The switchgear of a mobile lifter sits in a steel box that opens to the side. Design its cover. The datum is the centre of the box's mouth; y is horizontal and z up.

- The box measures 200 mm (y) by 245 mm (z) outside. Devices on its walls begin 38 mm behind the mouth.
- Four M4 nuts stand 2 mm proud of the box's edge, at y ±75 and z ±112.5.
- Foam, 3 mm thick when free, seals between cover and box.
- The cover carries a 50 g battery holder inside, on two M3 posts at y −20, z 17 and 43, pressed into 4.2 mm holes.
- It needs its own M5 earth stud at y 55, z −70.
- It must keep out dust and drips, and survive being dropped during service.
- 150 a year.

A flat cover would bend when dropped and leave the foam's edge open to drips. This one is a shallow tray, 208 x 253 mm, with an 18 mm lip on all four sides.

The lip overlaps the box by 14.5 mm and stops well short of the devices on the walls. It stands 2.5 mm off the box all round, so folding tolerances and paint never make it bind. The four screws, through 4.5 mm holes, pull it down onto the proud nuts. Those set the gap at 2 mm and press the foam by a third, however hard the screws are turned.

The holes for battery posts and earth stud are cut with the outline. The sheet is DC01, 1.52 mm thick, laser-cut and folded with an inside radius of one thickness, which needs no special tool. Its corners are welded shut, and it is powder coated with the earth point masked.

The model, in OpenSCAD:

```openscad
// Box lid. Its origin is the middle of its outer face; fitted, it is turned to open toward -x.

$fn = 96;
eps = 0.01;

SIDES = [-1, 1];
SHEET = 1.52;
BOX_W = 200;
BOX_H = 245;
CORNER_GAP = 0.2;
LID_PLAY = 2.5;
LID_LIP = 18;
LID_SCREWS = [for (y = [-75, 75], side = SIDES) [y, side * (BOX_H / 2 - 10)]];
BATTERY_AT = [-20, 30];
BATTERY_PITCH = 26;
BATTERY_POST_D = 4.2;
BATTERY_SCREWS = [for (side = SIDES) [BATTERY_AT[0], BATTERY_AT[1] + side * BATTERY_PITCH / 2]];
LID_STUD = [55, -70];

bend = 2 * SHEET;

// A flat-ended pan outline, its two bends of radius r about the sheet's bend centres.
module pan(wide, deep, r) {
    half = wide / 2 - bend;
    hull() {
        for (side = SIDES)
            translate([bend, side * half]) circle(r);
        translate([bend, -half - r]) square([deep - bend, 2 * (half + r)]);
    }
}

// The section of a sheet folded up at both sides; the inner bend radius is one thickness.
module channel(wide, deep) {
    difference() {
        pan(wide, deep, bend);
        pan(wide, deep + eps, SHEET);
    }
}

// A channel along z, with walls that reach past the ends of its floor and bends.
module folded(wide, deep, floor_length, wall_length) {
    difference() {
        linear_extrude(wall_length, center = true) channel(wide, deep);
        for (end = [0, 1])
            mirror([0, 0, end])
                translate([-eps, -wide / 2 - eps, floor_length / 2])
                    cube([bend + eps, wide + 2 * eps, 2 * bend]);
    }
}

// Open toward +x. The walls reach past the bends to meet at the corners.
module tray(wide, high, deep) {
    // The corners are welded shut and dressed before the coat; the welds aren't drawn
    folded(wide, deep, high - 2 * bend, high);
    rotate([90, 0, 0])
        folded(high, deep, wide - 2 * bend, wide - 2 * SHEET - 2 * CORNER_GAP);
}

LID_HOLES = [
    for (p = LID_SCREWS) [p[0], p[1], 4.5],
    [LID_STUD[0], LID_STUD[1], 5],
    for (p = BATTERY_SCREWS) [p[0], p[1], BATTERY_POST_D]
];
LID_W = BOX_W + 2 * (LID_PLAY + SHEET);
LID_H = BOX_H + 2 * (LID_PLAY + SHEET);

difference() {
    tray(LID_W, LID_H, LID_LIP);
    for (hole = LID_HOLES)
        translate([-SHEET, -hole[0], hole[1]])
            rotate([0, 90, 0])
                cylinder(d = hole[2], h = 3 * SHEET);
}
```
